- Divides an equipment bay: pumps and wet fittings in front, transformer and rectifier board behind. No leak or spray may pass.
- Datum: the bay tray's floor and its midline.
- Tray: 1.5 mm aluminium 5052, 124.4 mm wide inside, with 2 mm inside bend radii. Its rims are only 7 and 15 mm high. The joint with it must be watertight.
- Cover: lowered over everything afterwards. Its inner faces are about 64 mm either side of the midline, and its top is 157 mm above the floor. Over the lower rim its side ends 21 mm above the floor, to let cables and tubes out.
- Board: 100 × 64 mm, hung behind this part on four M3 standoffs of 10 mm, at ±45 mm from the midline and at 89.5 and 143.5 mm above the floor. Its top edge is at 148.5 mm.
- Standoffs press into a 4.2 mm hole.
- 300 a year.

The wall has to be tight at the bottom and reach above the board. A flat plate welded into the tray does both, and needs no flange, screw or seal.

I laser-cut it from 5052, the tray's own alloy, so it can be TIG-welded all along. It is 124 mm wide and fits between the rims with a small gap for the weld. Its lower corners are rounded to 2 mm to follow the tray's bends.

Above the low rims nothing holds the plate, and it carries the board up there. So I make it 3 mm thick, twice the tray's sheet.

The height is 153.5 mm. That covers the board by 5 mm and leaves 3.5 mm under the cover. About 2 mm remain at each side, so the cover comes down without catching. Over the lower rim the side stays open for about 13 mm, up to the cover's edge, and spray may find its way round the plate there too. Whether spray gets through these gaps is to be tested. Four 4.2 mm holes take the pressed-in standoffs, which close them once the board's screws are in.

CAD program (build123d, mm):

```python
"""Bulkhead. Keeps leaks and spray from the mains parts behind it.

Drawn at its place in the housing: the tray's floor is at z = 196.52, the midline close to x = -131.5, and y points to the rear.
"""

from build123d import *

HALF = 197
WALL = 3.04
SHEET, BEND = 1.52, 2  # covers and brackets
SHELF_Z = 195
BAY_X = -66
BAY_Z = 355
TRAY_Z = SHELF_Z + SHEET  # floor of the side bay
BAY_MID = (BAY_X - HALF) / 2
RIM_X = BAY_X - SHEET - 0.5
BULKHEAD_Y = 305
AC_Z = 313
AC_HOLES = [(x, y) for x in (-45, 45) for y in (-27, 27)]
CLINCH_HOLE = {2.5: 4.2, 3: 4.2, 4: 5.4}
FRONT = (90, 0, 0)
CUT = Mode.SUBTRACT
AC_POSTS = [Location((BAY_MID + x, BULKHEAD_Y, AC_Z + y), FRONT) for x, y in AC_HOLES]


def block(x, y, z, mode=Mode.ADD):
    """A box between the limits x, y and z."""
    with Locations((sum(x) / 2, sum(y) / 2, sum(z) / 2)):
        Box(abs(x[1] - x[0]), abs(y[1] - y[0]), abs(z[1] - z[0]), mode=mode)


def holes(places, d, depth=30):
    """Holes from each place into the work."""
    with Locations(*places):
        Cylinder(d / 2, depth, align=(Align.CENTER, Align.CENTER, Align.MAX), mode=CUT)


def tray_wall(y, t, top):
    """A plate that fills the tray from rim to rim."""
    with BuildPart() as wall:
        block((2 * SHEET - HALF + 0.1, RIM_X - SHEET - 0.1), (y, y + t), (TRAY_Z, top))
        fillet(wall.edges().filter_by(Axis.Y).group_by(Axis.Z)[0], BEND)
    return wall.part


with BuildPart() as bulkhead:
    add(tray_wall(BULKHEAD_Y, WALL, BAY_Z - 5))
    holes(AC_POSTS, CLINCH_HOLE[3], WALL)

result = bulkhead.part
```
